A daylight filter in the illuminator is moved by a stainless rod, 4.96 mm thick, that the user pushes and pulls through the side wall. We need the bush that guides this rod and sets both ends of its 28 mm travel.

Take the wall's outer face as zero. The wall is 4 mm thick and tapped M10 x 0.75 right through. A nylon washer, 10.5 x 17 x 1 mm, lies between wall and bush. Pushed in, the rod's knob, 11 mm across, must stop 15 mm outside the wall. Pulled out, the filter's holder must stop level with the wall's inner face.

An O-ring of 4.6 x 1 mm brakes the rod so that it stays where it is left. It goes in from the inner end, and a pressed-in ring, 6.64 mm across and 2 mm long, keeps it there.

Only finger forces act. The outside is handled and wiped with alcohol. We build 200 microscopes a year, with one bush in each.

Both stops are faces of the bush itself, so its length follows: from 4 mm inside the wall's face to 15 mm outside it, 19 mm in all.

It is turned from brass C360, in which a stainless rod slides without seizing. Nickel plating keeps the visible part from tarnishing under fingers and alcohol.

The 5 mm bore guides the rod over 15.6 mm, about three times its diameter, which keeps it from tilting and jamming when the knob is pushed off centre. At the inner end the bore widens to 6.6 mm for 3.4 mm: 1.4 mm for the O-ring and 2 mm for the ring that holds it. Between rod and wall the cord has (6.6 - 4.96) / 2 = 0.82 mm, so it is squeezed by nearly 0.2 mm and brakes.

The shoulder of 12.5 mm clamps the nylon washer. The thread's run-out groove lies almost wholly within the washer's thickness, so 3.8 mm of the wall's 4 mm hold thread. A shallow groove runs round the outer body. If that body were otherwise smooth and round, the bush could only be screwed in finger-tight, and fingers could turn it loose again, which moves the knob's stop out by 0.75 mm a turn. So two flats for a spanner, 11 mm across and 8 mm long, are milled from the groove's inner side to the outer end. They leave the knob, also 11 mm across, its whole stop face.

The part in build123d (millimetres):

```python
"""Filter bush."""

from build123d import *

HERE = Location()
CUT = Mode.SUBTRACT


def lift(z):
    return Pos(0, 0, z)


FINE = 0.75
ARM_WALL = 4
FILTER_ROD_D = 5
GLAND_D, GLAND_LENGTH, O_RING_ROOM = 6.6, 2, 1.4


def outline(*corners):
    """A polygon through (u, v); a third number rounds that corner."""
    with BuildSketch() as sketch:
        with BuildLine():
            Polyline(*[corner[:2] for corner in corners], close=True)
        make_face()
        for corner in corners:
            if len(corner) == 3:
                fillet(sketch.vertices().sort_by_distance((*corner[:2], 0))[0], corner[2])
    return sketch.sketch


def discs(d, spots=((0, 0),)):
    with BuildSketch() as sketch:
        with Locations(*spots):
            Circle(d / 2)
    return sketch.sketch


def along_z(sketch, z0, z1, mode=Mode.ADD, at=HERE):
    """Extrudes a sketch in (x, y)."""
    extrude(at * lift(min(z0, z1)) * sketch, abs(z1 - z0), dir=Plane(at).z_dir, mode=mode)


def turned(*profile, mode=Mode.ADD, at=HERE):
    """Revolves a profile of (diameter, z) about z."""
    section = outline(*[(corner[0] / 2, *corner[1:]) for corner in profile])
    revolve(at * Plane.XZ.location * section, Axis(at.position, Plane(at).z_dir), mode=mode)


def relief(d, pitch, shoulder, way):
    """The groove in which an outside thread ends at a shoulder; way: along z toward its tip."""
    end = shoulder + way * round(1.6 * pitch, 1)
    turned((round(d - 1.4 * pitch, 1), shoulder), (d, shoulder), (d, end), (round(d - 1.4 * pitch, 1), end), mode=CUT)


with BuildPart() as bush:
    turned((FILTER_ROD_D, -ARM_WALL), (10, -ARM_WALL), (10, 1), (12.5, 1), (12.5, 7), (11.5, 7), (11.5, 8.5), (12.5, 8.5), (12.5, 14), (11.5, 15), (FILTER_ROD_D, 15))
    relief(10, FINE, 1, -1)
    along_z(discs(GLAND_D), -ARM_WALL, GLAND_LENGTH + O_RING_ROOM - ARM_WALL, CUT)  # an O-ring brakes the rod
    for side in (-1, 1):  # flats for a spanner of 11
        along_z(outline((side * 5.5, -7), (side * 7, -7), (side * 7, 7), (side * 5.5, 7)), 7, 15, CUT)

result = bush.part
```
